The underside of a stacked battery unit carries plug contacts for 100 A. Design the pin. Heights are from the unit's underside.

- It enters a sprung socket whose mouth is at 20 mm, by 12 mm. The socket is made for 7 mm pins.
- The plastic housing has a hexagonal seat from 32 to 40 mm, which narrows upward from 13.6 to 13.45 mm across flats. Above it, a bore of at least 11.6 mm leads up to the housing's top at 54.5 mm. The pin goes in from below.
- A 3 mm copper bar or fuse blade is bolted on top, with an M6 bolt 12.5 mm long and 9 N m. The bolt must not squeeze the plastic, nor turn the pin.
- An insulating cap is pressed into the lower end by a spigot 3.6 mm across and 5.5 mm long.
- Make 26,000 a year, for dry rooms up to 45 °C.

The socket fixes the contact at 7 mm across, which gives 100 A/38.5 mm² = 2.6 A/mm². I choose CuCr1Zr because it conducts nearly as well as copper and is much harder, so the sliding surface and the M6 thread last longer. Silver plating keeps the contact resistance low.

A hexagon of 13 mm across flats and 8 mm high fills the housing's seat with 0.2 to 0.3 mm of play on each side. It takes the bolt's torque, and its upper face takes the push when the units close.

The tail is 11 mm across and ends at 55.5 mm, 1 mm above the housing. The bar therefore lies on copper, and the bolt clamps no plastic. The thread is 12 mm deep, and the bolt uses 12.5 − 3 = 9.5 mm of it. Its drilling ends at the hexagon's upper face, so the hexagon stays solid.

The lower end has a 3.5 mm hole, 6 mm deep, for the cap.

Heading forms the hexagon and both diameters without cutting them from thick bar, which pays at 26,000 a year.

The part in OpenSCAD (millimetres):

```openscad
// Power pin. Its hexagon keeps it from turning while a bar or a fuse is bolted on its tail,
// which is faced and stands clear of the housing, so that the bolt clamps no plastic.

$fn = 96;
eps = 0.01;

COARSE_M6 = 1;  // ISO 261 pitch
T = 1.5;
INSULATOR_H = 40;
SUPPORT_RAIL_H = 12.5;
SUPPORT_Z = T + SUPPORT_RAIL_H;
LIVE_Z = SUPPORT_Z + T + INSULATOR_H;  // the tail's end, level with the insulators that carry the copper bar's other end
CONTACT_D = 11;
CONTACT_FLATS = 13;
CONTACT_THREAD = 12;
PIN_D = 7;
PIN_TIP = 8;
PIN_COLLAR_Z = 32;
PIN_COLLAR_H = 8;
PIN_SEAT = PIN_COLLAR_Z + PIN_COLLAR_H;
CAP_HOLE = 3.5;
CAP_SPIGOT_L = 6;

module hexagon(flats) {
    circle(d = flats / cos(30), $fn = 6);
}

// Revolves a (diameter, height) profile about Z.
module turned(profile) {
    rotate_extrude()
        polygon([for (p = profile) [p[0] / 2, p[1]]]);
}

// A blind hole on the axis, which ends in the drill's point.
module drilled(d, mouth, floor) {
    way = sign(floor - mouth);
    turned([
        [0, mouth - way * eps],
        [d, mouth - way * eps],
        [d, floor],
        [0, floor + way * 0.3 * d]
    ]);
}

module pin() {
    difference() {
        union() {
            turned([
                [0, PIN_TIP],
                [PIN_D, PIN_TIP],
                [PIN_D, PIN_SEAT],
                [CONTACT_D, PIN_SEAT],
                [CONTACT_D, LIVE_Z],
                [0, LIVE_Z]
            ]);
            translate([0, 0, PIN_COLLAR_Z])
                linear_extrude(PIN_COLLAR_H)
                    hexagon(CONTACT_FLATS);
        }
        drilled(CAP_HOLE, PIN_TIP, PIN_TIP + CAP_SPIGOT_L);
        drilled(6 - COARSE_M6, LIVE_Z, LIVE_Z - CONTACT_THREAD - 2);
        translate([0, 0, LIVE_Z - CONTACT_THREAD])
            cylinder(d = 6, h = CONTACT_THREAD + eps);
    }
}

pin();
```
